The control cap at each end of a vehicle is open toward the load deck. This part closes it and ties the cap down to the frame.

Heights are from the frame's seat; lengths from the end-side face of the two posts, positive toward the vehicle's end.
- The deck's sheet is held 2 mm above the seat by this part. Its lip turns up and ends at 0.
- M4 deck screws go down into the seat at -20, at 80 and 195 either side of the centre line.
- The posts begin 210 from the centre line.
- The cap's top has its underside at 41; its side skirts are 497 apart inside.

In a hard stop a 100 kg load can push the lip against the wall with 170 N, about 20 mm above the deck. 400 a year, two to a vehicle.

One folded sheet does both jobs. A foot of 2 mm DC01 fills the gap between seat and deck, so the deck's own screws clamp it and the cap needs no extra ones there. The wall rises from it to the cap's top and stands 0.5 mm clear of the posts and the deck's lip.

Above the deck the wall runs the full 497 mm, to be welded to the skirts. Below, the foot is cut back to 207 either side, 3 mm short of the posts. It reaches 12 mm past the screws, whose holes are 6 mm for M4, because a welded cap never lands exactly on its threads.

The push of 170 N acts 22 mm above the foot, which makes 3.7 N m. Over a 414 mm wide bend that is about 14 MPa. Laser and press brake suffice.

CAD program (FreeCAD, mm):

```python
"""Cap wall. Closes the cap toward the deck; its foot lies between the deck and the frame's seat.

X runs from the vehicle's middle toward its end, and Z up from the floor: the posts' end-side face is at X = 230, and the seat at Z = 257.
"""

import math

import FreeCAD as App
import Part
from FreeCAD import Vector

WIDTH = 500
HEIGHT = 300
DECK_Z = 261
SHEET = 2
SKIN = 1.5
GAP = 0.5
POST, POST_X = 40, 210
SIDE_Y = WIDTH / 2
INNER_Y = SIDE_Y - POST
END_X = POST_X + POST / 2
WIDE = {5: 6}  # clearance holes that must find a welded part
CAP_FOOT_X = 198
DECK_SCREW_YS = (-195, -80, 80, 195)
SEAT_Y = INNER_Y - 3
SEAT_Z = DECK_Z - 2 * SHEET


def bores(points, d):
    """Holes along Z, right through a part."""
    return [Part.makeCylinder(d / 2, HEIGHT, Vector(px, py, 0)) for px, py in points]


x, top = END_X + GAP + SHEET, HEIGHT - SHEET

# The foot and its bend, with the inside radius SHEET
bend_x, bend_z = x - 2 * SHEET, SEAT_Z + 2 * SHEET


def on_bend(radius, angle):
    """A point of the section on the bend, at an angle from +X toward +Z."""
    a = math.radians(angle)
    return Vector(bend_x + radius * math.cos(a), -SEAT_Y, bend_z + radius * math.sin(a))


heel = Vector(CAP_FOOT_X, -SEAT_Y, SEAT_Z)
heel_top = Vector(CAP_FOOT_X, -SEAT_Y, SEAT_Z + SHEET)
inside = [on_bend(SHEET, a) for a in (0, -45, -90)]
outside = [on_bend(2 * SHEET, a) for a in (-90, -45, 0)]
section = Part.Wire([
    Part.LineSegment(heel, outside[0]).toShape(),
    Part.Arc(*outside).toShape(),
    Part.LineSegment(outside[2], inside[0]).toShape(),
    Part.Arc(*inside).toShape(),
    Part.LineSegment(inside[2], heel_top).toShape(),
    Part.LineSegment(heel_top, heel).toShape(),
])
foot = Part.Face(section).extrude(Vector(0, 2 * SEAT_Y, 0))

# The upright sheet, wider than the foot
half_width = SIDE_Y - SKIN
upright = Part.makeBox(SHEET, 2 * half_width, top - bend_z, Vector(END_X + GAP, -half_width, bend_z))

wall = foot.fuse(upright).removeSplitter()
wall = wall.cut(bores([(POST_X, y) for y in DECK_SCREW_YS], WIDE[5]))

result = wall
Part.show(result)
```
